This part holds the driven belt pulley at the end of an overhead track's beam. 60 are needed a year.

Datum: centre of the pulley, x toward the beam, y along the pulley's axis, z up.
- Beam: end face at x = 40, 42 mm wide, with M4 core threads at y ±10.5, z −10 and +11.
- Pulley: 49.7 mm diameter, 28 wide. The belt is 20 wide; its strands run to the beam between 23.7 and 26.4 mm above and below the axis.
- Two flanged bearings 17 × 23 × 4, flange 24.5 × 0.8 on the outer side, inner faces at y ±15.5.
- Gearmotor bracket on the plane y = −21: four M4 screws at x ±25, z ±15.
- Shock absorber bracket on the plane y = +21: two M5 screws at x 23, z −6.5 and 18.5.
- Printed cover over the outer end, 42 × 73 mm: its collar, 29 × 64 mm with 8.5 mm corners, is pressed 8 mm deep into the opening.
- Seven M3 threads, 4 mm deep: on the plane y = +21 at x ±28, z ±28 and at x 34, z 17; on top at x ±33, y −17.5. Blanking screws close the last three.
- Loads: 400 N from the belt toward the beam; in a crash, 1.4 kN along −x at y 33, z 6.
- The pulley must go in and out with the part on the beam.

The crash load decides the form. It pulls the part off the beam 54 mm from its far edge: 1,400 × 54 = 76 N m, or about 1.1 kN on each of the two nearer M4 screws. So the beam side gets a solid 8 mm wall, and the body is one piece, milled from 6061.

It is a box 78 × 42 × 73 mm with a 29 × 64 mm pocket from the outer end, which leaves 0.5 mm beside the pulley and lets it slide in. The pocket's 8.5 mm corners suit a long cutter. Two 27 × 6.5 mm slots in the end wall pass the belt.

The side walls are 6.5 mm thick, enough for M5 threads with 6 mm of screw in them. Each has a 23 mm bearing bore and a 28 mm recess, 2.3 mm deep, whose floor stops the bearing's flange. Both bores lie on one axis, so they should be finished in one setting. Seven shallow M3 threads lie in the rear and top faces.

CAD program (build123d, mm):

```python
"""Pulley housing."""

from build123d import *

PITCH = {2.5: 0.45, 3: 0.5, 4: 0.7, 5: 0.8, 6: 1, 8: 1.25, 12: 1.75}
CLEAR = {2.5: 2.9, 3: 3.4, 4: 4.5, 5: 5.5, 6: 6.6}
EDGE = 0.3  # break on the cut edges that a hand meets
DOWN = (Align.CENTER, Align.CENTER, Align.MAX)
GRID = 21  # pitch of the profiles' slots
CHORD_W = 2 * GRID
CORE_M = 4
BASE_Z = 605
RAIL_Z = BASE_Z + 2 * GRID
LOWER_Z = RAIL_Z + GRID
PULLEY_D = 49.7
HEAD_IN, HEAD_OUT, HEAD_H, HEAD_WALL = 40, 38, 73, 8  # pulley housing, from the pulley's axis
HEAD_POCKET, HEAD_POCKET_R, BELT_SLOT = (29, 64), 8.5, (27, 6.5)
HEAD_RECESS, HEAD_HOLES, HEAD_PLUG, HEAD_TOP_PLUG, HEAD_THREAD = 28, 28, (34, 17), (33, -17.5), 4
PULLEY_Z = RAIL_Z + 10
PULLEY_BEARING, BEARING_FLANGE, PULLEY_SEAT = (17, 23, 4), (24.5, 0.8), 15.5  # F6703 and its shoulder on the shaft
HEAD_RECESS_DEPTH = CHORD_W / 2 - PULLEY_SEAT - PULLEY_BEARING[2] + BEARING_FLANGE[1]
BLOCK_SCREWS = (50, 30)
MOUNT_X = 23
MOUNT_Z = 6
MOUNT_SCREW = 12.5


def bore(d, depth):
    Cylinder(d / 2, depth, align=DOWN, mode=Mode.SUBTRACT)


def tapped(m, depth):
    """A blind thread, with its core drilled two pitches deeper."""
    bore(m, depth)
    bore(m - PITCH[m], depth + 2 * PITCH[m])


def facing(at, way):
    """A place whose z points the given way."""
    return Plane(at, z_dir=way).location


def corners_of(size):
    return [(u * size[0] / 2, v * size[1] / 2) for u, v in ((-1, -1), (1, -1), (1, 1), (-1, 1))]


CORES = [(y * GRID / 2, z * GRID) for z in (-1, 0, 1) for y in (-1, 1)]
HEAD_SCREWS = [(y, z + LOWER_Z - PULLEY_Z) for y, z in CORES[:4]]
HEAD_TOP_PLUGS = [Pos(end * HEAD_TOP_PLUG[0], HEAD_TOP_PLUG[1], HEAD_H / 2) for end in (-1, 1)]
driven = True

rear = 1 if driven else -1
with BuildPart() as housing:
    with BuildSketch(Plane.YZ.offset(-HEAD_OUT)):
        RectangleRounded(CHORD_W, HEAD_H, 1)
    extrude(amount=HEAD_OUT + HEAD_IN)
    chamfer(housing.faces().filter_by(Axis.X).edges(), EDGE)
    with BuildSketch(Plane.YZ.offset(-HEAD_OUT)):
        RectangleRounded(*HEAD_POCKET, HEAD_POCKET_R)
    extrude(amount=HEAD_OUT + HEAD_IN - HEAD_WALL, mode=Mode.SUBTRACT)
    with BuildSketch(Plane.YZ):
        with Locations((0, PULLEY_D / 2), (0, -PULLEY_D / 2)):
            SlotOverall(*BELT_SLOT)
        with Locations(HEAD_SCREWS):
            Circle(CLEAR[CORE_M] / 2)
    extrude(amount=HEAD_IN, mode=Mode.SUBTRACT)
    with Locations([facing((0, y * CHORD_W / 2, 0), (0, y, 0)) for y in (-1, 1)]):
        bore(HEAD_RECESS, HEAD_RECESS_DEPTH)
        bore(PULLEY_BEARING[1], CHORD_W / 2)
    if driven:
        with Locations([facing((x, -CHORD_W / 2, z), (0, -1, 0)) for x, z in corners_of(BLOCK_SCREWS)]):
            bore(4, CHORD_W / 2)
        with Locations(HEAD_TOP_PLUGS):
            tapped(3, HEAD_THREAD)
    with Locations([facing((MOUNT_X, rear * CHORD_W / 2, MOUNT_Z + z), (0, rear, 0)) for z in (-MOUNT_SCREW, MOUNT_SCREW)]):
        bore(5, CHORD_W / 2)
    with Locations([facing((x, CHORD_W / 2, z), (0, 1, 0)) for x, z in corners_of((2 * HEAD_HOLES,) * 2) + [HEAD_PLUG]]):
        tapped(3, HEAD_THREAD)

result = housing.part
```
